In each short end wall of a pool cleaner's debris basket is a window, 82 mm wide and 120 mm high with 4 mm corners, that needs a frame holding 0.5 mm polyester mesh. The wall is 2.5 mm thick, and the window's upright sides each have two pockets in the wall's outer face, 16 mm wide, centred 30 mm above and below the middle, which leave a 1 mm lip at the inner face. Water flows from the basket outward through the mesh at about 0.08 m/s, leaving leaves and sand inside, and the owner hoses the basket clean; two per cleaner make 120,000 a year.

The water pushes outward, so the frame goes in from inside the basket. Its flange overlaps the window by 4 mm all round, and the flow presses it onto the wall. The snaps then only have to hold it during handling and hosing.

There are four of them, each 14 mm wide, in the pockets. They reach 0.6 mm past the window's edge and catch behind the 1 mm lip, and their sloped outer faces let them in.

The PP frame is moulded directly onto the cut mesh, which locks the cloth along every edge without glue. The mesh lies flush with the inner face, so debris finds no step there.

One upright and one level rib, 2.5 mm wide, divide the window into four cells of about 37 × 56 mm, which keeps the cloth from bagging and most of the window open. How far the ribs bow when the mesh is blocked is to be tested.

The part in FreeCAD (millimetres):

```python
"""Short filter panel."""

import math

import FreeCAD as App
import Part
from FreeCAD import Vector

RIGHT, LEFT = -1, 1
SIDES = (RIGHT, LEFT)
WALL = 2.5
PANE_H = 120
SHORT_PANE = 82
PANE_LAP = 4
PANE_T = 2.4
PANE_RIB = 2.5
MESH_T = 0.5
PANE_PLAY, PANE_BITE, PANE_LIP, PANE_BARB_W = 0.2, 0.6, 1, 14  # four barbs keep a panel in its window


def rounded_rectangle(x0, x1, y0, y1, z, r):
    """A closed wire at height z with corner radius r."""
    up = Vector(0, 0, 1)
    return Part.Wire([
        Part.makeLine(Vector(x0 + r, y0, z), Vector(x1 - r, y0, z)),
        Part.makeCircle(r, Vector(x1 - r, y0 + r, z), up, 270, 360),
        Part.makeLine(Vector(x1, y0 + r, z), Vector(x1, y1 - r, z)),
        Part.makeCircle(r, Vector(x1 - r, y1 - r, z), up, 0, 90),
        Part.makeLine(Vector(x1 - r, y1, z), Vector(x0 + r, y1, z)),
        Part.makeCircle(r, Vector(x0 + r, y1 - r, z), up, 90, 180),
        Part.makeLine(Vector(x0, y1 - r, z), Vector(x0, y0 + r, z)),
        Part.makeCircle(r, Vector(x0 + r, y0 + r, z), up, 180, 270),
    ])


def block(x0, x1, y0, y1, z0, z1, r, draft=0):
    """A block with corner radius r that has its sizes at z0 and narrows toward z1."""
    base = rounded_rectangle(x0, x1, y0, y1, z0, r)
    if not draft:
        return Part.Face(base).extrude(Vector(0, 0, z1 - z0))
    inset = abs(z1 - z0) * math.tan(math.radians(draft))
    end = rounded_rectangle(x0 + inset, x1 - inset, y0 + inset, y1 - inset, z1, r - inset)
    return Part.makeLoft([base, end], True, True)


def across(outline, y0, y1):
    """An (x, z) outline drawn out along Y."""
    points = [Vector(x, y0, z) for x, z in outline]
    return Part.Face(Part.makePolygon(points + points[:1])).extrude(Vector(0, y1 - y0, 0))


def filter_mesh(width):
    return block(-width / 2 - 1, width / 2 + 1, -PANE_H / 2 - 1, PANE_H / 2 + 1, -PANE_T, MESH_T - PANE_T, 4)


width = SHORT_PANE
columns = 2

w, h, low = width / 2, PANE_H / 2, MESH_T - PANE_T
cell_w, cell_h = (width - PANE_RIB) / columns, (PANE_H - PANE_RIB) / 2

panel = block(-w - PANE_LAP, w + PANE_LAP, -h - PANE_LAP, h + PANE_LAP, -PANE_T, 0, 6)
pane = block(PANE_PLAY - w, w - PANE_PLAY, PANE_PLAY - h, h - PANE_PLAY, 0, WALL, 4)

barb = [(w - 1, PANE_LIP + 0.15), (w + PANE_BITE, PANE_LIP + 0.15), (w + PANE_BITE, PANE_LIP + 0.4), (w - PANE_PLAY, WALL), (w - 1, WALL)]
barbs = [
    across([(s * x, z) for x, z in barb], y - PANE_BARB_W / 2, y + PANE_BARB_W / 2)
    for s in SIDES
    for y in (-h / 2, h / 2)
]
panel = panel.multiFuse([pane] + barbs).removeSplitter()

panel = panel.cut(filter_mesh(width))
panel = panel.cut(block(PANE_RIB - w, w - PANE_RIB, PANE_RIB - h, h - PANE_RIB, 0.6, WALL, 2))

cell = block((PANE_RIB - cell_w) / 2, (cell_w - PANE_RIB) / 2, (PANE_RIB - cell_h) / 2, (cell_h - PANE_RIB) / 2, 0.6, low, 2, 2)
for i in range(columns):
    for j in range(2):
        panel = panel.cut(cell.translated(Vector((i - (columns - 1) / 2) * cell_w, (j - 0.5) * cell_h, 0)))

result = panel.removeSplitter()
Part.show(result)
```
